In front of a fixed-focus camera on a toy drone goes a clear cover. The brand wants it to bulge like an eye, yet it mustn't shift the focus. It sits in a round seat 7.5 mm across and 0.8 mm deep, whose floor has a 4.6 mm opening for the view. It takes fingers, dust and bumps into furniture, and nothing but the seat holds it. The yearly need is 200,000.

A bulging front on a flat back would be a lens: with a front radius of 11.7 mm and PC's index of 1.585, its focal length is 11.7 / 0.585, or 20 mm. Even a shell of constant thickness would bend the light a little.

So the back is hollowed to cancel the front. For no power the back radius is the front's less t(n - 1)/n: 11.7 - 1.25 x 0.585 / 1.585 = 11.2 mm, with 1.25 mm at the middle.

The hollow is 5.6 mm across, wider than the 4.6 mm opening, so the whole view passes through the corrected part. Outside it a flat rim takes the glue. The disc is 7.4 mm across with a 1 mm edge, and its crown stands 0.8 mm out of the seat.

PC withstands knocks that crack acrylic. A polished mould gives both faces directly.

The part in CadQuery (millimetres):

```python
"""Lens window. A dome without optical power: its hollow back undoes what its front bends, so the camera keeps its focus."""

import math
import cadquery as cq

LENS_D = 7.4
WINDOW_RIM, WINDOW_DOME, WINDOW_T, PC_INDEX = 1, 0.6, 1.25, 1.585  # the window's hollow back

crown, hollow = WINDOW_RIM + WINDOW_DOME, WINDOW_RIM + WINDOW_DOME - WINDOW_T
front_r = ((LENS_D / 2) ** 2 + WINDOW_DOME**2) / (2 * WINDOW_DOME)
back_r = front_r - WINDOW_T * (PC_INDEX - 1) / PC_INDEX
clear = math.sqrt(hollow * (2 * back_r - hollow))  # outside this it is flat, for the glue


def on_arc(x, top, r):
    """The point at x on an arc of radius r that peaks on the axis at height top."""
    return x, top - r + math.sqrt(r**2 - x**2)


window = (
    cq.Workplane("XZ")
    .moveTo(0, hollow)
    .threePointArc(on_arc(clear / 2, hollow, back_r), (clear, 0))
    .lineTo(LENS_D / 2, 0)
    .lineTo(LENS_D / 2, WINDOW_RIM)
    .threePointArc(on_arc(LENS_D / 4, crown, front_r), (0, crown))
    .close()
    .revolve(360, (0, 0, 0), (0, 1, 0))
)

result = window
```
